- Seats one upper corner of a robot's side hatch when shut, and holds the plunger that pushes the hatch ajar.
- Datum: the plunger's axis, and this part's face toward the hatch. x runs toward a frame rib.
- Plunger: M12 thread, body 43 long, pushes with up to 20 N.
- Rubber foot: 10 mm across, 4 high, glued between plunger and rib. The shut hatch's inner face lies 4 mm ahead of the datum face.
- Rib: mild steel, 6 mm thick, from x 20 to 26. Its outer edge is level with the datum face and may be notched.
- Someone leaning on the hatch puts 300 N on the foot.
- Indoors; 1600 a year.

A plate standing out from the rib does both jobs. I cut it by laser from 6 mm S235, 36.5 x 26 mm, tap it M12 and weld it into a notch in the rib. It enters the notch by 5.5 mm of the 6.

The foot's centre goes at x 14. That leaves 3 mm to the edge of the thread and 1 mm to the rib, and keeps the lever short: 300 N × 6 mm on a section of 26 x 6 gives about 12 MPa. The plunger's 20 N on its longer lever is less.

Round the thread remain 5 mm at the free end and 7 mm above and below. The free corners have a radius of 6, as hands pass here when the hatch is open.

The part in CadQuery (millimetres):

```python
"""Hatch stop. Drawn about its ejector; x runs toward the rib, and z toward the hatch."""

import cadquery as cq

SEAM_Y = 398
EJECTOR_Y = 372
HATCH_STOP_H = 26
RIB_T = 6
TAB_SHORT = 0.5

half, root = HATCH_STOP_H / 2, SEAM_Y - TAB_SHORT - EJECTOR_Y
stop = (
    cq.Workplane("XY")
    .workplane(offset=-RIB_T)
    .polyline([(-11, -half), (root, -half), (root, half), (-11, half)])
    .close()
    .extrude(RIB_T)
    .edges("|Z and <X")
    .fillet(6)
    .faces(">Z")
    .workplane(origin=(0, 0, 0))
    .hole(12)
)

result = stop
```
